Keep fingers and loose parts away from the pinion under a robot track's carriage. All sizes are from the pinion's upright axis and the carriage's underside. The pinion is 70 mm across its tips and turns 127 to 158 mm down, with a 44 mm washer below it down to 165 mm. A fixed bearing tube, 95 mm in diameter, surrounds its shaft down to 110 mm. Tube and pinion can be shifted 4 mm either way across the track when the mesh is set. The rack's tooth tips pass 29 mm inboard of the axis, and the bed's beam lies below, its top 168 mm down and its side 20 mm inboard of the axis. At the bed's mid-length a joint flange of the same height reaches 74 mm outboard. Outboard, position switches pass at 75 mm, their tops 135 mm down. The carriage's underside is free between its 112 mm opening and another bracket that starts 102 mm outboard. That bracket's foot turns back to 66 mm from the axis, 126 to 131 mm down, behind 45 mm of the guard's width. The guard must come off without dismantling the drive. It carries only its own weight, at up to 1 m/s. The track stands inside a fence whose gates cut the drive's torque. 60 a year.

The guard has three walls and a floor, and the rack closes the inboard side at the height of the teeth. Above the rack that side stays open, and a hand can reach round the cheeks' ends to the mesh. Only the fence protects there, so the drive must be locked off before anyone reaches under the carriage.

The walls are one piece of 4.76 mm S235, laser-cut and folded to a U that opens toward the rack, and the guard slides on from outside with the drive in place. The bracket outboard goes on after the guard and must come off before it, since its foot stands in the way.

- Back wall: its inner face is 54 mm from the axis. The bearing tube clears it by 7 mm, or 3 mm at the end of its adjustment. Its outer face at 59 mm leaves 16 mm to the switches and 7 mm to the other bracket's foot.
- Cheeks: 130 mm apart outside, reaching 25 mm past the axis, 4 mm short of the tooth tips.
- Lower edge: 164 mm down, below the teeth and just over 3 mm above the beam.

A tab 104 mm wide folds outward under the carriage and has two 9 mm holes for M8 screws from below. It ends 99 mm from the axis, short of the next bracket. The cheeks begin 14 mm below the carriage, which keeps them clear of the tab's bend.

Three walls alone do not keep fingers out from below: between back wall and beam they leave 74 by 120 mm open, and the teeth turn only 6 mm above the lower edge. So a floor of 3.04 mm S235 sheet is welded in between the walls, flush with their lower edges and 3 mm below the teeth. The welds lie inside, where no bead stands toward the beam.

A slot for the washer, 50 mm wide, opens toward the rack, so that the guard still slides on. Its round end lies 29 mm outboard of the axis. That leaves the washer 3 mm at either side and 7 mm outboard, or 3 mm at the end of its adjustment.

At the slot's mouth two gaps stay open between washer, floor and beam, about 8 mm across from straight below and wider on the slant. A fingertip can still touch the teeth there, which is one more reason to lock off the drive first.

CAD program (FreeCAD, mm):

```python
"""Pinion guard. Hangs under the carriage and closes the mesh on three sides and from below.

The origin is at the carriage's underside, on the back wall's outer face, 59 mm outboard of the pinion's axis; +x points to the rack.
"""

import math

import FreeCAD as App
import Part
from FreeCAD import Vector

THIN, MEDIUM, THICK = 3.04, 4.76, 6.35
BEND = {THIN: 4, MEDIUM: 6, THICK: 8}
CLEAR = {5: 5.5, 6: 6.6, 8: 9, 10: 11, 12: 13.5, 16: 17.5}
GUARD_W = 130
GUARD_REACH = 84
GUARD_H = 164
GUARD_GAP = 14
GUARD_TAB, GUARD_TAB_W, GUARD_HOLES = 40, 104, [(-24, -35), (-24, 35)]
GUARD_SLOT_X, GUARD_SLOT_W = 30, 50  # slot in the floor for the washer under the pinion: its closed end and width


def bent_section(points, t, normal):
    """The section of sheet t thick, bent along a centre line with square corners."""
    radius = BEND[t] + t / 2
    faces, starts, ends = [], [], []
    for side in (-t / 2, t / 2):
        edges = []
        start = points[0] + normal.cross(points[1] - points[0]).normalize() * side
        starts.append(start)
        for a, b, c in zip(points, points[1:], points[2:]):
            u, v = (b - a).normalize(), (c - b).normalize()
            centre = b + (v - u) * radius
            r = radius - side * normal.cross(u).dot(v)
            bend_start, bend_end = centre - v * r, centre + u * r
            bend_middle = centre + (u - v) * (r / math.sqrt(2))
            edges.append(Part.LineSegment(start, bend_start).toShape())
            edges.append(Part.Arc(bend_start, bend_middle, bend_end).toShape())
            start = bend_end
        end = points[-1] + normal.cross(points[-1] - points[-2]).normalize() * side
        edges.append(Part.LineSegment(start, end).toShape())
        ends.append(end)
        faces.append(edges)
    start_edge = Part.LineSegment(starts[1], starts[0]).toShape()
    end_edge = Part.LineSegment(ends[0], ends[1]).toShape()
    return Part.Face(Part.Wire(faces[0] + [end_edge] + faces[1][::-1] + [start_edge]))


GUARD_LINE = [
    Vector(x, side * (GUARD_W - MEDIUM) / 2, -GUARD_H)
    for side in (-1, 1)
    for x in (GUARD_REACH, MEDIUM / 2)[::-side]
]
GUARD_TAB_LINE = [
    Vector(x, -GUARD_TAB_W / 2, z)
    for x, z in [(MEDIUM / 2, -GUARD_GAP), (MEDIUM / 2, -MEDIUM / 2), (-GUARD_TAB, -MEDIUM / 2)]
]

walls = bent_section(GUARD_LINE, MEDIUM, Vector(0, 0, 1)).extrude(Vector(0, 0, GUARD_H - GUARD_GAP))
tab = bent_section(GUARD_TAB_LINE, MEDIUM, Vector(0, 1, 0)).extrude(Vector(0, GUARD_TAB_W, 0))

# floor, welded in between the walls
floor = Part.makeBox(
    GUARD_REACH - MEDIUM, GUARD_W - 2 * MEDIUM, THIN, Vector(MEDIUM, -GUARD_W / 2 + MEDIUM, -GUARD_H)
)
# runs out past the floor's edge toward the rack
slot_r = GUARD_SLOT_W / 2
slot_start = Vector(GUARD_SLOT_X + slot_r, slot_r, -GUARD_H)
slot_end = Vector(GUARD_SLOT_X + slot_r, -slot_r, -GUARD_H)
slot_arc = Part.Arc(slot_start, Vector(GUARD_SLOT_X, 0, -GUARD_H), slot_end).toShape()
slot_sides = Part.makePolygon([
    slot_end,
    Vector(2 * GUARD_REACH, -slot_r, -GUARD_H),
    Vector(2 * GUARD_REACH, slot_r, -GUARD_H),
    slot_start,
])
slot = Part.Face(Part.Wire([slot_arc] + slot_sides.Edges)).extrude(Vector(0, 0, THIN))
floor = floor.cut(slot)

guard = walls.multiFuse([tab, floor]).removeSplitter()
for x, y in GUARD_HOLES:
    guard = guard.cut(Part.makeCylinder(CLEAR[8] / 2, MEDIUM, Vector(x, y, -MEDIUM)))

result = guard
Part.show(result)
```
